We hang the drone's battery behind its centre to balance the camera, and it needs something to lie on. 300 a year.

Seen from above, with x to the right and y backward from the aircraft's centre: the pack is 177 mm along x, 66 along y and 58 high, centred at (0, 66.5), and weighs up to 1.4 kg. Four posts with M3 threads come down from the hub at (±68.5, 29) and (±28, 103.5); their ends set the height of the pack's underside.

The pack slides in from the right between the posts. Two 20 mm straps at x = ±45 then go round pack and support together, and must pull straight on the pack's sides. In front, the payload rails' hangers reach x = ±62.5 and back to y = 30 at the same height.

Landings double the load. Light weight matters; the place is open to weather.

A flat plate under four posts is enough, so I rout it from 2 mm phenolic laminate.

The body is exactly as deep as the pack, 66 mm, so the straps lie flat on both. Only two lugs in front and one broad tab behind reach past it to the posts. They leave x = 35 to 55 free on each side for the straps. Each front lug begins at x = 63.5, 1 mm outside the rail hangers. The plate is 147 mm wide, and the pack's ends stand out 15 mm past it.

Three windows of 38 x 46 mm take out weight and leave 10 mm strips front and rear. At twice its weight the pack puts about 14 N on the front strip, which spans 137 mm between posts: 235 N mm on 6.7 mm3, or 35 MPa, even if the strapped pack lends no stiffness. The four 3.4 mm holes pass M3 screws from below, so the pack's side stays free for sliding.

CAD program (OpenSCAD, mm):

```openscad
// Battery tray. As deep (along y) as the pack, which slides in from the right; the straps go round both, between the lugs.

$fn = 96;
eps = 0.01;

CLEAR_3 = 3.4;
PLATE_FILLET = 2;
TRAY_T = 2;
BATTERY = [177, 66, 58];
BATTERY_Y = 66.5;
STRAP_X = 45;
BATTERY_POSTS = [[68.5, 29], [28, 103.5]];
BATTERY_LUG = 5;
BATTERY_WINDOW = [38, 46, 5];  // width, depth, corner radius

BATTERY_POST_POINTS = [for (s = [1, -1], p = BATTERY_POSTS) [s * p.x, p.y]];

front_post = BATTERY_POSTS[0];
rear_post = BATTERY_POSTS[1];
lug = BATTERY_LUG;
front = BATTERY_Y - BATTERY.y / 2;
rear = BATTERY_Y + BATTERY.y / 2;
right = [
    [front_post.x - lug, front],
    [front_post.x - lug, front_post.y - lug],
    [front_post.x + lug, front_post.y - lug],
    [front_post.x + lug, rear],
    [rear_post.x + lug, rear],
    [rear_post.x + lug, rear_post.y + lug]
];
left = [for (i = [len(right) - 1 : -1 : 0]) [-right[i].x, right[i].y]];

// Rounds the outer and the inner corners.
module outline(points, radius) {
    offset(r = -radius) offset(delta = radius)
        offset(r = radius) offset(delta = -radius)
            polygon(points);
}

module rounded_rectangle(width, depth, radius) {
    offset(r = radius)
        square([width - 2 * radius, depth - 2 * radius], center = true);
}

difference() {
    linear_extrude(TRAY_T)
        difference() {
            outline(concat(right, left), PLATE_FILLET);
            for (i = [-1 : 1])
                translate([i * STRAP_X, BATTERY_Y])
                    rounded_rectangle(BATTERY_WINDOW[0], BATTERY_WINDOW[1], BATTERY_WINDOW[2]);
        }
    for (p = BATTERY_POST_POINTS)
        translate([p.x, p.y, -eps])
            cylinder(d = CLEAR_3, h = TRAY_T + 2 * eps);
}
```
